Sweeping dirt off the pool floor towards the suction inlet is this part's job. It covers a rotating tube, and the owner must be able to renew it with the tube still in the machine.

Datum is the tube's axis and one end. The tube is 63 mm outside, 3 mm thick and 148.5 mm long, between end discs 74 mm across. It has ten 5 mm holes in two rows, 16° apart round the axis; each row has five holes at 24 mm pitch, centred along the length. The floor is 47.7 mm below the axis. The chassis curves round the brush at 51 mm radius.

It turns at 120 rpm, either way, over tile, render and liner that it must not scratch. The drive can spare 0.3 N m. Chlorinated water and sun. Two a machine, 40,000 a year plus spares.

Since the tube stays in place, the sleeve can't slide on from the end. It is a mat with a 1.5 mm seam along its length that wraps round the tube. Five studs beside each edge of the seam button into the tube's holes: their 6.2 mm heads squeeze through and spread behind the 3 mm wall.

EPDM stands chlorine and sun and is soft enough for liners. The mat is 3 mm thick with fourteen fins in two kinds. Seven thin ones reach 50 mm radius, so they sweep 2.3 mm into the floor and bend; slits divide each into 20 fingers that follow joints in the tile. Seven stouter ones end at 45 mm, clear of a flat floor, and push leaves along. The longest fins clear the chassis by 1 mm.

It is pressed round a mandrel with four slides. The slits lie square to the axis, along the slides' way, and the open seam lets the sleeve peel off.

CAD program (FreeCAD, mm):

```python
"""Brush sleeve."""

import math
import FreeCAD as App
import Part
from FreeCAD import Vector

BRUSH_IN_X, BRUSH_OUT_X, BRUSH_R, FIN_R = 2.5, 156, 50, 45  # on fitted tracks the long fins sweep 2.3 into the floor, and bend at about 1 N
TUBE_OD, TUBE_WALL, SLEEVE_WALL = 63, 3, 3
SLEEVE_SEAM, STUDS, STUD_PITCH, STUD_ANGLE, STUD_D, STUD_HEAD = 1.5, 5, 24, 8, 5, 6.2  # the sleeve is a mat that buttons round the tube, so that its owner can renew it
FINS, FIN_ROOT, FIN_TIP, FIN_SLIT, FIN_SEGMENTS = 14, 2.4, 1.4, 1.5, 5
COMB_ROOT, COMB_TIP, COMB_SEGMENTS = 1.4, 0.9, 20
DISC_THICK = 2.5
Z = Vector(0, 0, 1)


def polar(radius, degrees):
    return radius * math.cos(math.radians(degrees)), radius * math.sin(math.radians(degrees))


def turned(profile):
    """A ring or disc about Z from its (radius, z) section."""
    points = [Vector(r, 0, z) for r, z in profile]
    return Part.Face(Part.makePolygon(points + points[:1])).revolve(Vector(), Z, 360)


SLEEVE_LENGTH = BRUSH_OUT_X - BRUSH_IN_X - 2 * DISC_THICK
SEAM_ANGLE = 180 / FINS  # between two fins


def stud_places():
    """On the tube's outside, along both edges of the sleeve's seam; Z points outward."""
    rows = [SEAM_ANGLE + way * STUD_ANGLE for way in (1, -1)]
    return [App.Placement(Vector(*polar(TUBE_OD / 2, a), SLEEVE_LENGTH / 2 + STUD_PITCH * (k - STUDS // 2)),
                          App.Rotation(Z, Vector(*polar(1, a), 0)))
            for a in rows for k in range(STUDS)]


def make_brush_sleeve():
    root, neck = TUBE_OD / 2 + SLEEVE_WALL, -TUBE_WALL - 0.2

    def fin(segments, tip, thick, thin):
        points = [Vector(root - 1, -thick / 2, 0), Vector(tip, -thin / 2, 0),
                  Vector(tip, thin / 2, 0), Vector(root - 1, thick / 2, 0)]
        blade = Part.Face(Part.makePolygon(points + points[:1])).extrude(Vector(0, 0, SLEEVE_LENGTH))
        slits = [Part.makeBox(2 * (BRUSH_R - root - 2), 2 * thick, FIN_SLIT,
                              Vector(root + 2, -thick, SLEEVE_LENGTH * k / segments - FIN_SLIT / 2))
                 for k in range(1, segments)]
        return blade.cut(slits)

    long_fin = fin(FIN_SEGMENTS, FIN_R, FIN_ROOT, FIN_TIP)
    comb = fin(COMB_SEGMENTS, BRUSH_R, COMB_ROOT, COMB_TIP)
    fins = [(comb if k % 2 else long_fin).rotated(Vector(), Z, k * 360 / FINS) for k in range(FINS)]
    sleeve = Part.makeCylinder(root, SLEEVE_LENGTH).multiFuse(fins).removeSplitter()

    # the bore and the seam
    sleeve = sleeve.cut(Part.makeCylinder(TUBE_OD / 2, SLEEVE_LENGTH + 2, Vector(0, 0, -1)))
    seam = Part.makeBox(root + 1, SLEEVE_SEAM, SLEEVE_LENGTH + 2, Vector(0, -SLEEVE_SEAM / 2, -1))
    sleeve = sleeve.cut(seam.rotated(Vector(), Z, SEAM_ANGLE))

    stud = turned([(0, 1), (STUD_D / 2, 1), (STUD_D / 2, neck), (STUD_HEAD / 2, neck), (STUD_HEAD / 2, neck - 0.6), (STUD_D / 2 - 0.8, neck - 2.5), (0, neck - 2.5)])
    return sleeve.multiFuse([stud.transformed(place.toMatrix()) for place in stud_places()])


result = make_brush_sleeve()
Part.show(result)
```
